Wine corks are pulled with this tool, which folds into the back of a pocketknife and opens to 90°, so the handle becomes a T-grip; the pull is up to 300 N along the tool's axis. Its pivot is a 2.94 mm rivet, taken as the datum, and a spring bears on it 2.65 mm from the axis, may be pushed back by no more than 0.35 mm in the swing, and has a shoulder that stops the tool open. The tang has 1.16 mm of thickness to turn in, and folded, the rest must lie within 4 mm of the tool's centre line on every side and end before the handle's cut-out for it does, 42.2 mm from the pivot. About 18 mm from the pivot the spring has a hump that rises to 3.3 mm from the centre line, so no coil may cross it there. It will be used wet, and 100,000 are needed a year.

The worm is coiled from one length of 2.7 mm stainless 420 wire while soft, then hardened and ground to a point.

The wire's end is flattened into the tang, 1.08 mm thick and 5.3 mm wide, which is the same section area as the round wire. Beside the rivet hole 2.48 mm² is left: 300 / 2.48 = 121 MPa. The square tang gives the spring a flat when shut and when open. Its corners are bevelled 1.3 mm, so they push the spring back only 0.32 mm.

Two bends lead into a right-handed worm round the pivot's own line, so a pull doesn't fold the tool. The pull acts 2.5 mm beside the wire's centre and bends it with about 300 × 2.5 / 1.93 mm³ = 390 MPa. The worm is 7.7 mm across with a 7 mm pitch. Its coils cross the spring's side 14.7 and 21.7 mm from the pivot, so the spring's hump lies between them. A little over four turns are coiled, to 43.2 mm from the pivot, and grinding the point takes the end back to about 41.8 mm, just before the cut-out ends at 42.2 mm. So about 27 mm of worm is what fits. That is short for a long cork, and I accept it.

The model, in FreeCAD:

```python
"""Corkscrew."""

from math import radians, sin, tan
import FreeCAD as App
import Part
from FreeCAD import Vector

RIVET_HOLE = 3
RUN_OUT = 0.5
WORM_WIRE, WORM_R, WORM_PITCH, WORM_TURNS, WORM_START, WORM_PHASE = 2.7, 2.5, 7, 4.05, 14.8, 185
WORM_FLAT = 5
WORM_NECK = 8
WORM_KNEE = 9.5
WORM_REACH = 4
WORM_CORNER = 1.3
WORM_SEAT, WORM_T = 0.98 * WORM_WIRE, 0.4 * WORM_WIRE
WORM_POINT = [((-5.9, -0.5), (0.5, -5.9), 41.5, 4), ((-5.6, -1.6), (1.6, -5.2), 39, 55)]  # two bevels, the worm standing upright

YZ = App.Rotation(Vector(1, 1, 1), 120)  # x to y, y to z, z to x


def bevel(start, end, z, angle):
    """What is ground off an edge: the metal lies to its left and rises from z; a negative angle is the underside."""
    way, slope = Vector(*end, 0) - Vector(*start, 0), tan(radians(angle))
    rise = 4 if angle > 0 else -4
    along = way / way.Length
    left = Vector(-along.y, along.x, 0)
    origin = Vector(*start, z) - along * RUN_OUT
    profile = [(-0.2, -0.2 * slope), (rise / slope, rise), (-0.2, rise)]
    points = [origin + left * x + Vector(0, 0, y) for x, y in profile]
    face = Part.Face(Part.makePolygon(points + points[:1]))
    return face.extrude(along * (way.Length + 2 * RUN_OUT))


def fillet_polyline(points, radius):
    """Edges of an open polyline in space, its inner corners rounded."""
    edges, last = [], points[0]
    for before, corner, after in zip(points, points[1:], points[2:]):
        back, ahead = (before - corner).normalize(), (after - corner).normalize()
        half = back.getAngle(ahead) / 2
        setback = radius / tan(half)
        start, end = corner + back * setback, corner + ahead * setback
        middle = corner + (back + ahead).normalize() * (radius / sin(half) - radius)
        edges += [Part.makeLine(last, start), Part.Arc(start, middle, end).toShape()]
        last = end
    return edges + [Part.makeLine(last, points[-1])]


def wire(path, d):
    profile = Part.Wire(Part.makeCircle(d / 2))
    profile.Placement = App.Placement(Vector(WORM_NECK, 0, 0), App.Rotation(Vector(1, 0, 1), 180))  # seam at +z
    return path.makePipeShell([profile], True, False)


def worm_coils():
    helix = Part.makeHelix(WORM_PITCH, WORM_TURNS * WORM_PITCH, WORM_R)
    helix.Placement = App.Placement(Vector(WORM_START, 0, 0), YZ * App.Rotation(Vector(0, 0, 1), WORM_PHASE))
    return helix.Edges[0]


# Wire with a flattened tang; two bends lead into a right-handed worm about the tang's own axis, which is ground to a point
coils = worm_coils()
coils_start = coils.valueAt(coils.FirstParameter)
lead = fillet_polyline(
    [
        Vector(WORM_NECK, 0, 0),
        Vector(WORM_KNEE, 0, 0),
        coils_start - coils.tangentAt(coils.FirstParameter) * WORM_REACH,
        coils_start,
    ],
    WORM_R,
)
path = Part.Wire(lead + [coils])

outline = [
    Vector(x, y, -WORM_T / 2)
    for x, y in [
        (WORM_FLAT, -WORM_SEAT), (WORM_FLAT, WORM_SEAT), (WORM_CORNER - WORM_SEAT, WORM_SEAT), (-WORM_SEAT, WORM_SEAT - WORM_CORNER),
        (-WORM_SEAT, WORM_CORNER - WORM_SEAT), (WORM_CORNER - WORM_SEAT, -WORM_SEAT),
    ]
]
tang = Part.Face(Part.makePolygon(outline + outline[:1])).extrude(Vector(0, 0, WORM_T))
tang = tang.cut(Part.makeCylinder(RIVET_HOLE / 2, WORM_T + 2 * RUN_OUT, Vector(0, 0, -WORM_T / 2 - RUN_OUT)))

flat_end = Part.makePolygon([
    Vector(WORM_FLAT, -WORM_SEAT, -WORM_T / 2),
    Vector(WORM_FLAT, WORM_SEAT, -WORM_T / 2),
    Vector(WORM_FLAT, WORM_SEAT, WORM_T / 2),
    Vector(WORM_FLAT, -WORM_SEAT, WORM_T / 2),
    Vector(WORM_FLAT, -WORM_SEAT, -WORM_T / 2),
])
round_end = Part.Wire(Part.makeCircle(WORM_WIRE / 2))
round_end.Placement = App.Placement(Vector(WORM_NECK, 0, 0), YZ)
neck = Part.makeLoft([flat_end, round_end], True)

screw = tang.fuse(neck).fuse(wire(path, WORM_WIRE))
for b in WORM_POINT:
    ground = bevel(*b)
    ground.rotate(Vector(0, 0, 0), Vector(0, 1, 0), 90)
    screw = screw.cut(ground)

result = screw
Part.show(result)
```
